A depth camera looks out through the front of a robot's round white shell. We need the pane that covers it. The shell's wall is 3 mm thick and has a flat facet there, leaning back 9°. Seen square on, the facet starts at a point and widens upward: 75 mm wide at 20 mm above the point, 99 mm at 35 mm, 114 mm at 47 mm. Above 52 mm the wall is needed for a ledge.

The camera's four lenses lie in a row 32 mm above the point, spread over 40 mm, about 9 mm behind the facet. It works in visible and infrared light and looks 24° below the facet's normal. Visitors should not see the electronics. The panel can be shaped to take the pane, which should be flush. Wiped daily. Quantity: 800 a year.

Smoked acrylic that passes infrared hides the camera without blinding it. The pane is flat, so a laser cuts it from sheet and no mould is needed.

At 1.5 mm it is half the wall's thickness. It can lie flush in a rebate and still leave 1.5 mm of wall behind it as a step for the bond.

The outline follows the facet. A rectangle wide enough at the bottom for the outer lenses would run off the facet's narrow end, so I use a shield: a straight top, sides at 45° and a round chin of 43 mm radius. It measures 104 x 43 mm and ends 47.6 mm above the point, below the ledge.

At the lens row the pane reaches 25 mm past the outer lenses on each side. Below them it goes on for another 27 mm, where the camera needs it most, since it looks down. The top corners are rounded to 6 mm.

The model, in CadQuery:

```python
"""Front window."""

import math
import cadquery as cq

FACET_Z, FACET_LEAN = 207, 9
VISOR_TOP, VISOR_HALF, VISOR_CORNER, VISOR_CHIN, PANE_T = 254, 60.5, 6, 43, 1.5


def visor_outline():
    """The shield shape of the front window, on a plane whose origin is the facet's tip."""
    top = (VISOR_TOP - FACET_Z) / math.cos(math.radians(FACET_LEAN))
    return (
        cq.Sketch()
        .polygon([(VISOR_HALF, top), (-VISOR_HALF, top), (0, top - VISOR_HALF), (VISOR_HALF, top)])
        .vertices(">Y")
        .fillet(VISOR_CORNER)
        .reset()
        .vertices("<Y")
        .fillet(VISOR_CHIN)
        .reset()
    )


result = cq.Workplane("XY").placeSketch(visor_outline()).extrude(-PANE_T)
```
